Two electrode rolls stand side by side in the bare aluminium can of a 3.2 V storage cell. Design the insulation that keeps them from touching its walls and floor, and that goes into the can together with them.

Heights are from the rolls' foot. The pair measures 170 × 68 mm and is 189.7 mm high. On top of it rests a polypropylene insulator, whose two end feet are also 68 mm deep, with outer corners of 2.4 mm radius. The insulation is to be held on these feet, which reach from 189.7 mm up to the lid's underside at 198.7 mm. The lid is laser welded to the can at 199.6 mm, so stay at least 2 mm below that seam.

The can is 171.8 × 69.9 mm inside. A polypropylene spacer, 168 × 66 mm and 0.5 mm thick, will be attached underneath. Carbonate electrolyte must still reach the rolls from above and below. Service is 15 years at −20 to 55 °C; 10 million a year.

The can leaves only 0.9 mm beside the rolls, so the insulation is a film: 0.1 mm polypropylene, which withstands the electrolyte and can be heat welded in spots to the insulator's feet and to the spacer.

It is die cut in one piece and folded under the rolls and up both broad faces, so there is no joint below or on the large faces. Wings from the front and rear close the narrow sides, where they overlap by 15 mm. A butt joint there could open as the rolls slide in and bare them to the can. Even at the lap the two layers take only 0.25 mm of the 0.9 mm.

The walls end 196.6 mm above the rolls' foot. That covers 6.9 mm of the insulator's feet for the welds and stays 3 mm below the lid's seam. The top is open. The floor stops 2.7 mm short of each end, clear of the corner bends, and electrolyte can enter through these slots, of which the spacer leaves the outer 1 mm open.

CAD program (build123d, mm):

```python
"""Insulating bag."""

from build123d import *

HEIGHT = 204.6
FILM, SHEET = 0.1, 0.3
LAP, LAP_STEP, RELIEF = 15, 0.15, 0.3  # the wings' lap and its step outward; the floor's clearance to the corner bends
CAN_Z = SHEET + FILM
CASE_H = HEIGHT - 2 * CAN_Z
FLOOR_T = 1.5
LID_T = 3
LID_TOP = CAN_Z + CASE_H
LID_Z = LID_TOP - LID_T
TRAY_W = 170
TRAY_D = 68
TRAY_R = 2.4
SPACER_T = 0.5
ROLL_Z = CAN_Z + FLOOR_T + SPACER_T + FILM
BAG_GAP = 2  # keeps the bag's rim clear of the lid's seam
BAG_H = LID_Z - BAG_GAP - ROLL_Z


def fold(length, reach):
    """Film turned in over an edge that runs along y."""
    with BuildPart() as flap:
        with BuildSketch(Plane.XZ):
            with Locations((-FILM, -FILM)):
                Circle(2 * FILM)
                Circle(FILM, mode=Mode.SUBTRACT)
                Rectangle(reach, reach, align=Align.MIN, mode=Mode.INTERSECT)
            with Locations((-reach, 0)):
                Rectangle(reach - FILM, FILM, align=Align.MIN)
        extrude(amount=length / 2, both=True)
    return flap.part


width = TRAY_W
depth = TRAY_D
radius = TRAY_R
height = BAG_H

flat = depth / 2 - radius
with BuildPart() as film:
    for span, end, keep in ((width, flat - LAP, Keep.TOP), (width + 2 * LAP_STEP, flat, Keep.BOTTOM)):
        with BuildSketch(Plane.XY.offset(FILM)):
            RectangleRounded(span + 2 * FILM, depth + 2 * FILM, radius + FILM)
            RectangleRounded(span, depth, radius, mode=Mode.SUBTRACT)
            split(bisect_by=Plane.ZX.offset(end), keep=keep)
        extrude(amount=height - 2 * FILM)
    with Locations(Rot(Y=180)), PolarLocations(depth / 2, 2, 90):
        add(fold(width - 2 * (radius + RELIEF), depth / 2))

result = film.part
```
